Enclose the ankle servo of a walking robot's left foot. With x outward from the robot's middle to its left, y rearward from the ankle axis and z up from the desk, the case stands on a 3 mm sole with corners at (18, −58), (61, −58), (71, −45.5), (71, 40), (20, 40), (8, 25) and (8, −45.5), a locating rim 2 mm inside them and screws from below at (13, −40), (66, −40), (13, 19) and (66, 34.5). The servo and its tabs fill x 17 to 55, y −17 to 38 up to z 36, the tabs screwed to posts at x 34 to 44, with its lead rising ahead of it and out beside the shin; a shin bar, x 59 to 68, leans 17° forward and 33° back about the axis at z 26; it is 14 mm wide from 17 to 23 mm above that axis and flares to 24 mm at 29 mm. The thigh ends at z 53.5 with the leg straight and the shin's skirt hangs at x 72. The sole takes the robot's weight, the servo needs air, and 2 are made a year.

Since the sole carries the weight, the foot is only a hood: PLA with 1.8 mm walls, printed on its rim. The supports under its roof come out through the open bottom.

It is a wedge, rising at 36° from a 12.6 mm toe to a roof at z 49.3. That leaves over 11 mm above the servo for the lead, and the pad on top ends at z 50.5, below the thigh. The heel falls away to 39 mm, because the thigh comes down there as the ankle bends.

The roof's slot follows from the shin's lean. It runs from −14.5 to 23.5, where the roof has sloped down to z 44.2 and 41.7, under the bar's flare. At 33° back the rear edge lies 23.5 × cos 33° − 15.7 × sin 33° = 11.2 mm from the bar's centre line and 26 mm up it, where the bar is 9.5 mm to each side. At 17° forward the front edge lies 14.5 × cos 17° − 18.2 × sin 17° = 8.5 mm from that line and 22 mm up it, where the bar is 7 mm to each side. So the bar clears both edges by over 1 mm. A second slot beside it passes the lead.

Six slots in the heel are there to let air in, but the servo's rear post closes the one at x 38 and most of the one at x 44, so four do the work. Four bosses take the sole's screws. The roll, instep plate and sunk flank are styling.

CAD program (CadQuery, mm):

```python
"""Foot left."""

import math
import cadquery as cq

ANKLE_Z = 26
PLAY = 0.2
PILOT_D = 2.3
PILOT_DEPTH = 9
PILOT_LEAD_IN = 0.3
BOSS_D = 7
AIR_W = 3.5  # slots that cool the servos
SHIN_IN = 59
LINK_OUT = 68
FOOT_IN, FOOT_OUT, TOE_Y, HEEL_Y, TOE_H, FOOT_H, FOOT_SLOPE, FOOT_EDGE = 8, 71, -58, 40, 12.6, 49.3, 36, 4.5
FOOT_X = (FOOT_IN + FOOT_OUT) / 2
FOOT_WALL = 1.8
SOLE_T = 3
FOOT_PLAN = [(18, TOE_Y), (61, TOE_Y), (FOOT_OUT, -45.5), (FOOT_OUT, HEEL_Y), (20, HEEL_Y), (FOOT_IN, 25), (FOOT_IN, -45.5)]
CREST_Y = TOE_Y + (FOOT_H - TOE_H) / math.tan(math.radians(FOOT_SLOPE))
FOOT_SIDE = [(TOE_Y, 0), (HEEL_Y, 0), (HEEL_Y, 39), (25, 41), (8, FOOT_H), (CREST_Y, FOOT_H), (TOE_Y, TOE_H)]
ROLL_AT, ROLL_R, ROLL_L, STUB_R, STUB_L, STUB_EDGE = (-32, 27.5), 13, 26, 10.5, 48, 4
INSTEP, INSTEP_T = [(-13, 40), (13, 40), (18.4, 46), (18.4, 59), (-23, 59), (-27, 55.5)], 2.8
TOE_TAB = (12, 15.5)
TOE_TAB_AT = 9
TOE_TAB_SEAT = 0.6
FLANK, FLANK_DEPTH = [(32, 34), (22, 36.5), (-4, 38.5), (2, 31.5), (-12, 15), (-27, 24), (-22.5, 7.5), (14, 6), (19.5, 22), (26, 22)], 0.6
FLANK_BAND, FLANK_BAND_DEPTH = [(-4, 38.5), (-15, 38.5), (-27, 24), (-12, 15), (2, 31.5)], 0.3
ANKLE_PAD, ANKLE_PAD_AT, ANKLE_PAD_H = (30, 11), (37, -0.5), 1.2
HEEL_AIR_L, HEEL_AIR = 20, [(x, 22) for x in range(26, 57, 6)]
SHIN_SLOT, LEAD_SLOT = (SHIN_IN - 1, LINK_OUT + 1, -14.5, 23.5), (54.5, SHIN_IN, -7, 21)
SOLE_SCREWS = [(13, -40), (66, -40), (13, 19), (66, 34.5)]
SLOPE = cq.Plane(
    origin=(FOOT_X, TOE_Y, TOE_H),
    xDir=(1, 0, 0),
    normal=(0, -math.sin(math.radians(FOOT_SLOPE)), math.cos(math.radians(FOOT_SLOPE))),
)


def side(x):
    """Coordinates (y, z); extrudes toward +x."""
    return cq.Workplane("YZ", origin=(x, 0, 0))


def front(y):
    """Coordinates (x, z); extrudes toward -y."""
    return cq.Workplane("XZ", origin=(0, y, 0))


def level(z):
    """Coordinates (x, y); extrudes upward."""
    return cq.Workplane("XY", origin=(0, 0, z))


def slope(offset):
    return cq.Workplane(SLOPE).workplane(offset=offset)


def outline(workplane, points, inset=0):
    sketch = workplane.polyline(points).close()
    return sketch.offset2D(-inset, "intersection") if inset else sketch


def foot_body(inset):
    """The foot's wedge, or the room in it."""
    x0, x1, top, c = FOOT_IN, FOOT_OUT, FOOT_H, FOOT_EDGE
    section = [(x0, 0), (x1, 0), (x1, top - c), (x1 - c, top), (x0 + c, top), (x0, top - c)]
    return (
        outline(level(SOLE_T), FOOT_PLAN, inset).extrude(FOOT_H)
        .intersect(outline(side(x0), FOOT_SIDE, inset).extrude(x1 - x0))
        .intersect(outline(front(HEEL_Y), section, inset).extrude(HEEL_Y - TOE_Y))
    )


def roll_body(inset):
    a, b, r, q, c = ROLL_L / 2 - inset, STUB_L / 2 - inset, ROLL_R - inset, STUB_R - inset, STUB_EDGE
    half = [(b, 0), (b, q - c), (b - c, q), (a, q), (a, r - 0.8), (a - 0.8, r)]
    return (
        cq.Workplane("XZ", origin=(FOOT_X, *ROLL_AT))
        .polyline(half + [(-u, v) for u, v in half[::-1]])
        .close()
        .revolve(360, (0, 0, 0), (1, 0, 0))
    )


def make_foot_left():
    instep = cq.Solid.makeLoft(
        [outline(slope(0), INSTEP).val(), outline(slope(INSTEP_T), INSTEP, 1.2).val()], True
    )
    ankle_pad = (
        cq.Workplane("XY", origin=(*ANKLE_PAD_AT, FOOT_H))
        .rect(*ANKLE_PAD)
        .workplane(offset=ANKLE_PAD_H)
        .rect(*[size - 4 for size in ANKLE_PAD])
        .loft()
    )
    toe_tab = (
        slope(-TOE_TAB_SEAT)
        .center(0, TOE_TAB_AT)
        .rect(TOE_TAB[0] + 2 * PLAY, TOE_TAB[1] + 2 * PLAY)
        .extrude(6)
    )
    foot = (
        foot_body(0)
        .union(roll_body(0))
        .union(cq.Workplane(obj=instep))
        .cut(outline(slope(INSTEP_T), INSTEP, 2.8).extrude(-0.5))
        .union(ankle_pad)
        .cut(outline(side(FOOT_OUT), FLANK).extrude(-FLANK_DEPTH))
        .cut(outline(side(FOOT_OUT), FLANK_BAND).extrude(-FLANK_BAND_DEPTH))
        .cut(toe_tab)
    )

    # hollow, with a slot for the shin, air slots in the heel and four bosses
    foot = foot.cut(foot_body(FOOT_WALL)).cut(roll_body(FOOT_WALL))
    for x0, x1, y0, y1 in (SHIN_SLOT, LEAD_SLOT):
        foot = foot.cut(
            cq.Workplane("XY", origin=(x0, y0, ANKLE_Z)).box(x1 - x0, y1 - y0, FOOT_H, centered=False)
        )
    heel_air = (
        front(HEEL_Y)
        .pushPoints(HEEL_AIR)
        .rect(AIR_W, HEEL_AIR_L)
        .extrude(FOOT_WALL)
        .edges("|Y")
        .fillet(1)
    )
    bosses = level(SOLE_T).pushPoints(SOLE_SCREWS).circle((BOSS_D + 0.6) / 2).extrude(PILOT_DEPTH + 2)
    # seen from below, so y is reversed
    sole = cq.Workplane(cq.Plane(origin=(0, 0, SOLE_T), xDir=(1, 0, 0), normal=(0, 0, -1)))
    return (
        foot.cut(heel_air)
        .union(bosses)
        .copyWorkplane(sole)
        .pushPoints([(x, -y) for x, y in SOLE_SCREWS])
        .cskHole(PILOT_D, PILOT_D + 2 * PILOT_LEAD_IN, 90, depth=PILOT_DEPTH + 2)
    )


result = make_foot_left()
```
